A ball screw slide needs an end plate that holds the screw's tail bearing and stops the carriage. Heights are from the base's underside, widths from its centreline, depths from the base's end face.

- The base is 80 × 20 mm, with M5 threads at ±10 and ±30, height 10, and 4 mm dowels standing out 5 mm at ±20, height 16.8.
- Screw axis at height 47.5. The bearing is 22 mm across and 7 mm wide, its inner side level with the base's end face.
- A plug, M24 × 0.75 and 3 mm thick, presses on the bearing from outside and needs 0.5 mm of travel.
- Four M4 socket screws on the carriage, ±14.7 across and ±10.3 up from the axis, are tightened from outside with a 3 mm key.
- A load plate passes at height 63.
- The slide must rest on its base alone.
- Thrust 518 N outward, besides a bearing preload that the plug sets to 150 N and temperature can raise to 500 N; dry indoor use.
- Yearly need: 1,200.

The plate is a lever: thrust and preload, at most 518 + 500 = 1,018 N, act at height 47.5, while the screws sit at 10. At their height the moment is 1,018 × 37.5 = 38.2 N m. Between the four 9.5 mm counterbores 42 mm of full thickness remains, so a 10 mm plate sees 38,200 / (42 × 10²/6) = 55 MPa. That is light work for 6061-T6, milled and anodised.

Ten millimetres also equals the bearing's 7 plus the plug's 3. The thread runs 4.6 mm deep, past the plug's travel, so the plug meets the bearing before the thread's shallow last turns. About 4 mm of H7 seat is left under the bearing's balls.

Four 5 mm holes let the key through. The top is at 62, which clears the load plate by 1 mm, and the lower edge stops 0.2 mm above the underside. One dowel has a round hole and the other a slot, so small pitch errors do not bind.

The part in build123d (millimetres):

```python
"""Tail plate."""

import math
from build123d import *

AXIS_Z = 47.5
PLATE_T = 10
BASE_H = 20
CELL = 20  # pitch of the base's M5 threads
BASE_W = 4 * CELL
LEAD_IN = 0.4  # chamfer of a bore, unless another is given
M5_CLEAR, M5_SEAT = 5.8, 9.5  # coarse clearance, for the threads in the extruded base
DOWEL_SLIP, DOWEL_SLOT_L, DOWEL_DEPTH = 4.02, 5, 6.5  # free on the dowels
DOWEL_Y, DOWEL_Z = CELL, 16.8
CELL_YS = [CELL * (k - 1.5) for k in range(4)]
TAIL_PLATE_H = 62
PLATE_R = 3
PLATE_LIFT = 0.2  # the slide is bolted down on its base and never on a plate's edge
PLATE_SEAT_DEPTH = 5.5
ACCESS_D = 5  # a straight key reaches the ball nut's screws through the tail plate
BEARING_D = 22
BEARING_W = 7
SEAT_LEAD_IN = 0.3
ADJUSTER_D = 24
ADJUSTER_PITCH = 0.75
ADJUSTER_TRAVEL = 0.5
ADJUSTER_T = PLATE_T - BEARING_W
ADJUSTER_RUN_OUT = 1.5 * ADJUSTER_PITCH  # the thread's shallow last turns lie beyond the adjuster's travel, so its torque goes into the bearing
ADJUSTER_THREAD = ADJUSTER_T + ADJUSTER_TRAVEL + ADJUSTER_RUN_OUT
ADJUSTER_CORE_DEPTH = ADJUSTER_THREAD + ADJUSTER_RUN_OUT
FLANGE_PCD = 36
FLANGE_ANGLE = 35
UP = (Align.CENTER, Align.CENTER, Align.MIN)
DOWN = (Align.CENTER, Align.CENTER, Align.MAX)


def grid(pitch, centre=(0, 0)):
    """The four corners of a hole pattern."""
    return [(centre[0] + a * pitch[0] / 2, centre[1] + b * pitch[1] / 2) for a, b in ((-1, -1), (1, -1), (1, 1), (-1, 1))]


def bore(d, depth, lead_in=LEAD_IN):
    """A flat-bottomed bore with a lead-in, down from each current place."""
    Cylinder(d / 2, depth, align=DOWN, mode=Mode.SUBTRACT)
    Cone(d / 2 - lead_in, d / 2 + lead_in, 2 * lead_in, align=DOWN, mode=Mode.SUBTRACT)


FLANGE_HOLES = grid([FLANGE_PCD * f(math.radians(FLANGE_ANGLE)) for f in (math.cos, math.sin)])  # across and up, from the screw's axis


def plate_outline(height):
    with BuildSketch() as outline:
        with Locations((0, PLATE_LIFT)):
            Rectangle(BASE_W, height - PLATE_LIFT, align=(Align.CENTER, Align.MIN))
        fillet(outline.vertices().group_by(Axis.Y)[-1], PLATE_R)
    return outline.sketch


def dowel_slot():
    """The second dowel sits in a slot, and only keeps its piece from turning."""
    with BuildSketch(mode=Mode.PRIVATE) as slot:
        SlotOverall(DOWEL_SLOT_L, DOWEL_SLIP)
    return slot.sketch


def end_plate(height):
    """An end plate lying on its outer face: x across, y up, the inner face at z = PLATE_T."""
    outline, slot, inner = plate_outline(height), dowel_slot(), Plane.XY.offset(PLATE_T)
    with BuildPart() as plate:
        extrude(outline, PLATE_T)
        with Locations([Location((x, BASE_H / 2, 0), (180, 0, 0)) for x in CELL_YS]):
            CounterBoreHole(M5_CLEAR / 2, M5_SEAT / 2, PLATE_SEAT_DEPTH)
        with Locations((-DOWEL_Y, DOWEL_Z, PLATE_T)):
            Hole(DOWEL_SLIP / 2, DOWEL_DEPTH)
        extrude(inner * Pos(DOWEL_Y, DOWEL_Z) * slot, -DOWEL_DEPTH, mode=Mode.SUBTRACT)
    return plate.part


blank = end_plate(TAIL_PLATE_H)
with BuildPart() as plate:
    add(blank)
    # H7 seat of the tail bearing, and behind it the adjuster's thread
    with Locations((0, AXIS_Z, PLATE_T)):
        bore(BEARING_D, PLATE_T, SEAT_LEAD_IN)
    with Locations((0, AXIS_Z, 0)):
        Cylinder((ADJUSTER_D - ADJUSTER_PITCH) / 2, ADJUSTER_CORE_DEPTH, align=UP, mode=Mode.SUBTRACT)
        Cylinder(ADJUSTER_D / 2, ADJUSTER_THREAD, align=UP, mode=Mode.SUBTRACT)
        with Locations(FLANGE_HOLES):
            Hole(ACCESS_D / 2)

result = plate.part
```
